A small brushless lift motor stands inside a tube and needs a mount across the tube's rear end. On the motor's axis as centre, its base has four M3 threads on the two 45° diagonals, one pair 19 mm apart and the other 16 mm. The tube has a 32 mm bore and ends in a flange, level with the motor's base, with four M3 screw holes on a 46 mm circle, on the same diagonals. Thrust of up to 13 N pulls the motor into the tube, with 0.2 N m of torque. Cooling air drawn along the motor must get past the mount, and the motor runs hot. Eight pieces a year are wanted.

Both sets of holes lie on the same two diagonals, so the shortest mount is a cross along them. The four gaps between its arms leave the tube open for air.

It is laser-cut from 2 mm 6061-T6 sheet. The part is flat, so it needs no bending or tooling, and aluminium stands the motor's heat and the clamping of eight screws without creeping.

The arms are 8 mm wide, with round ends, 54 mm over all. Thrust presses them against the flange. Even if they spanned from screw to screw, each would carry 3.25 N over 15 mm. At a 3.4 mm hole, where 4.6 mm of width is left, that is 16 MPa, far below the alloy's yield. An 18 mm disc joins the arms in the middle, with a 7 mm centre hole.

The model, in CadQuery:

```python
"""Motor plate. Cross under the lift motor, M3 on 16 x 19; air leaves between its arms"""

import math
import cadquery as cq

M3_CLEAR = 3.4
FLANGE_PCD = 46
PLATE_T, PLATE_ARM_W, PLATE_HUB_D, PLATE_HOLE_D = 2, 8, 18, 7  # cross that carries the lift motor
MOTOR_HOLE_SPANS = (19, 16)  # M3


def polar(r, degrees):
    return r * math.cos(math.radians(degrees)), r * math.sin(math.radians(degrees))


MOTOR_HOLES = [polar(MOTOR_HOLE_SPANS[i % 2] / 2, 45 + 90 * i) for i in range(4)]
FLANGE_HOLES = [polar(FLANGE_PCD / 2, 45 + 90 * i) for i in range(4)]

plate = cq.Workplane("XY").circle(PLATE_HUB_D / 2).extrude(PLATE_T)
for angle in (45, 135):
    arm = cq.Workplane("XY").slot2D(FLANGE_PCD + PLATE_ARM_W, PLATE_ARM_W, angle).extrude(PLATE_T)
    plate = plate.union(arm)

plate = (
    plate.faces(">Z")
    .workplane(origin=(0, 0, PLATE_T))
    .hole(PLATE_HOLE_D)
    .pushPoints(MOTOR_HOLES + FLANGE_HOLES)
    .hole(M3_CLEAR)
)

result = plate
```
